Lower half of a mower's watertight electronics box, hung between two frame rails. x is from the machine's middle, y rearward from the drive axle, z up from the seats on the rails.

- M5 seats: x ±240, y −15, 40, 95. Rails' inner faces: x ±227.5. Room: y −72 to 165, down to z −125.
- Drive housings, 58 mm across, enter both sides at y 0, z −66, through rubber grommets for 68 mm holes and 3.5 mm panels.
- Front: 42 mm square actuator (22 mm pilot, M3 at 31 mm square), x 0, z −82, 100 N; M16 sockets at x ±166, ±192 and an M12 vent at x 138, all at z −37.
- Rear: 22 mm switch at x −146, z −91.
- Inside: battery 220 × 80 × 75 mm, 2.6 kg, centred at y 82; M4 tray pillars at x ±181, y 42 and 108.
- A removable lid seals on top.
- Hosing; 1,200 a year.

A deep, tight box with many seats inside suits one injection moulding. PP-GF30 is stiff, light and indifferent to water.

The walls are 3.5 mm, as the grommets need, with 1° of draft and rounded inside corners. In the walls, only the two 68 mm holes are moulded, with slides. The front and rear holes are drilled in a jig, which saves slides in two more walls.

A 4 mm flange rests on the rail seats, and six 6.6 mm holes let the M5 screws hold box and lid together. A groove all round, 3.8 wide and 2.3 deep, takes a 3 mm cord, squeezed by 23% when the lid is down. Ten bosses along front and rear, 90 mm apart, hold threaded inserts for the lid, because screws cut straight into plastic wear out with repeated opening.

On the floor, ribs 10 mm high keep the battery in place. Four more bosses with inserts carry the tray's pillars.

CAD program (CadQuery, mm):

```python
"""Tub. Here z is up from the ground, and the seats on the rails lie at z = 191."""

import math
import cadquery as cq

SIDES = (1, -1)  # left, right
tan = lambda degrees: math.tan(math.radians(degrees))
sin = lambda degrees: math.sin(math.radians(degrees))
cos = lambda degrees: math.cos(math.radians(degrees))
FRAME_TOP = 190
RAIL_X = 240
RIVET_NUTS = {5: (7, 10, 1, 12), 6: (9, 13, 1.5, 14)}  # hole, head, head height, depth
ON_FRAME = FRAME_TOP + RIVET_NUTS[5][2]
AXLE_Z = 125
STOP_PIVOT = (-128, 152)
LEVER = 44
TUB_X, TUB_Y, TUB_R, TUB_FLOOR, TUB_WALL, TUB_DRAFT = 222, (-56, 136), 18, 76, 3.5, 1
FLANGE_X, FLANGE_Y, RIM_Z = 252, (-71, 151), ON_FRAME + 4
CORD_GROOVE = (3.8, 2.3, 0.5)
CORD_INSET = -1
BOX_FILLET, BOX_ROOT = 2, 0.9  # inside corners: between walls, and at the roots of ribs and bosses
BOX_SCREW_Y = (-15, 40, 95)  # these hold the box on the rails, and the lid's short sides down on the seal
BOX_SCREWS = [(s * RAIL_X, y) for s in SIDES for y in BOX_SCREW_Y]
LID_SCREWS = [(x, y) for y in (FLANGE_Y[0] + 6, FLANGE_Y[1] - 6) for x in (-180, -90, 0, 90, 180)]
GROMMET_HOLE, GLAND_HOLE, INSERT_HOLE = 68, 12.2, 5
INLET_Z, INLET_HOLE, VENT_X = 154, 16.2, 138
INLETS = {"sensors": ("Trunk", 192), "left cutter": ("Cutter", 166), "right cutter": ("Cutter", -166), "charge": ("Charge", -192)}  # sealed M12 sockets, each kind with its own coding: kind, x
MAIN_SWITCH_AT = (-146, 100)
BATTERY, BATTERY_Y = (220, 80, 75), 82
PILLARS = [(s * 181, y) for s in SIDES for y in (42, 108)]
PILLAR_Z = 92
STOP_HOLE = 22.3


def bosses(points, z0, z1, d, draft=0.5):
    """Drafted bosses or pins that grow from z0 and are d across at z1."""
    height = abs(z1 - z0)
    cone = cq.Solid.makeCone(d / 2 + height * tan(draft), d / 2, height, cq.Vector(0, 0, z0), cq.Vector(0, 0, 1 if z1 > z0 else -1))
    return cq.Workplane("XY").pushPoints(points).eachpoint(lambda loc: cone.moved(loc))


def cored(points, d, z0, z1):
    """Moulded holes that open at z0, d across at mid depth."""
    return bosses(points, z0, z1, d - abs(z1 - z0) * tan(0.55), 0.55)


def plan(half_x, ys, r, inset, z):
    """A rounded rectangle at height z, moved in by inset."""
    return (
        cq.Sketch()
        .rect(2 * (half_x - inset), ys[1] - ys[0] - 2 * inset)
        .vertices()
        .fillet(r - inset)
        .moved(cq.Location(cq.Vector(0, (ys[0] + ys[1]) / 2, z)))
    )


def box_plan(inset, z):
    """The tub's outline under its flange, moved in by inset."""
    return plan(TUB_X, TUB_Y, TUB_R, inset, z)


def flange_plan(z):
    return plan(FLANGE_X, FLANGE_Y, 12, (RIM_Z - z) * tan(1), z)


tub_inset = lambda z: (ON_FRAME - z) * tan(TUB_DRAFT)
on_front_wall = lambda x, z: cq.Plane(origin=(x, TUB_Y[0] + tub_inset(z), z), xDir=(1, 0, 0), normal=(0, -cos(TUB_DRAFT), -sin(TUB_DRAFT)))
on_rear_wall = lambda x, z: cq.Plane(origin=(x, TUB_Y[1] - tub_inset(z), z), xDir=(-1, 0, 0), normal=(0, cos(TUB_DRAFT), -sin(TUB_DRAFT)))
ROD_Z = STOP_PIVOT[1] - LEVER + (TUB_Y[0] - STOP_PIVOT[0]) * tan(TUB_DRAFT)
ACTUATOR_SCREWS = [(x, y) for x in (-15.5, 15.5) for y in (-15.5, 15.5)]
TUB_DRILLED = [(on_front_wall(0, ROD_Z), [(0, 0)], 22.2), (on_front_wall(0, ROD_Z), ACTUATOR_SCREWS, 3.4), (on_front_wall(VENT_X, INLET_Z), [(0, 0)], GLAND_HOLE),
               (on_front_wall(0, INLET_Z), [(x, 0) for _, x in INLETS.values()], INLET_HOLE), (on_rear_wall(*MAIN_SWITCH_AT), [(0, 0)], STOP_HOLE)]


def ribs(points, length_x, length_y, z, height):
    """Drafted ribs, centred on the points."""
    return cq.Workplane("XY", origin=(0, 0, z)).pushPoints(points).rect(length_x, length_y).extrude(height, taper=0.7)


def tub_moulding():
    floor, (bx, by, _) = TUB_FLOOR + TUB_WALL, BATTERY
    room = (
        cq.Workplane("XY")
        .placeSketch(*[box_plan(tub_inset(z) + TUB_WALL, z) for z in (floor, RIM_Z)])
        .loft()
        .faces("<Z").edges().fillet(3)
    )
    flange = cq.Workplane("XY").placeSketch(flange_plan(ON_FRAME), flange_plan(RIM_Z)).loft()
    groove = (
        cq.Workplane("XY")
        .placeSketch(box_plan(CORD_INSET - CORD_GROOVE[0] / 2, RIM_Z))
        .extrude(-CORD_GROOVE[1])
        .cut(cq.Workplane("XY").placeSketch(box_plan(CORD_INSET + CORD_GROOVE[0] / 2, RIM_Z)).extrude(-CORD_GROOVE[1]))
        .faces("<Z").edges().fillet(CORD_GROOVE[2])
    )
    tub = (
        cq.Workplane("XY")
        .placeSketch(*[box_plan(tub_inset(z), z) for z in (TUB_FLOOR, ON_FRAME)])
        .loft()
        .faces("<Z").edges().fillet(3 + TUB_WALL)
        .union(flange)
        .edges(cq.selectors.BoxSelector((-TUB_X - 1, TUB_Y[0] - 1, ON_FRAME - 0.01), (TUB_X + 1, TUB_Y[1] + 1, ON_FRAME + 0.01)))
        .fillet(BOX_FILLET)
        .cut(room)
        .cut(groove)
    )

    # the bosses under the flange and the pillars on the floor
    tub = (
        tub.union(bosses(LID_SCREWS, ON_FRAME + 1, RIM_Z - 13, 9.6))
        .union(bosses(PILLARS, floor - 1, PILLAR_Z, 9.6))
        .edges("%CIRCLE")
        .filter(lambda e: e.radius() < 5 and min(abs(e.Center().z - z) for z in (ON_FRAME, floor)) < 0.01)
        .fillet(BOX_ROOT)
    )

    # the battery's cradle
    rib_x, rib_y = bx / 2 + 1.6, by / 2 + 1.6
    tub = (
        tub.union(ribs([(0, BATTERY_Y - rib_y), (0, BATTERY_Y + rib_y)], 162, 2, floor - 1, 11))
        .union(ribs([(-rib_x, BATTERY_Y), (rib_x, BATTERY_Y)], 2, 52, floor - 1, 11))
        .edges(cq.selectors.BoxSelector((-rib_x - 2, BATTERY_Y - rib_y - 2, floor - 0.01), (rib_x + 2, BATTERY_Y + rib_y + 2, floor + 0.01)))
        .fillet(BOX_ROOT)
    )

    return (
        tub.cut(cored(LID_SCREWS, INSERT_HOLE + 0.02, RIM_Z, RIM_Z - 10.5))
        .cut(cored(PILLARS, INSERT_HOLE + 0.02, PILLAR_Z, floor + 0.5))
        .cut(cq.Workplane("XY").pushPoints(BOX_SCREWS).circle(6.6 / 2).extrude(300))
        .cut(cq.Workplane("YZ").center(0, AXLE_Z).circle(GROMMET_HOLE / 2).extrude(300, both=True))
    )


result = tub_moulding()
for plane, points, d in TUB_DRILLED:
    result = result.cut(cq.Workplane(plane).pushPoints(points).circle(d / 2).extrude(6, both=True))
```
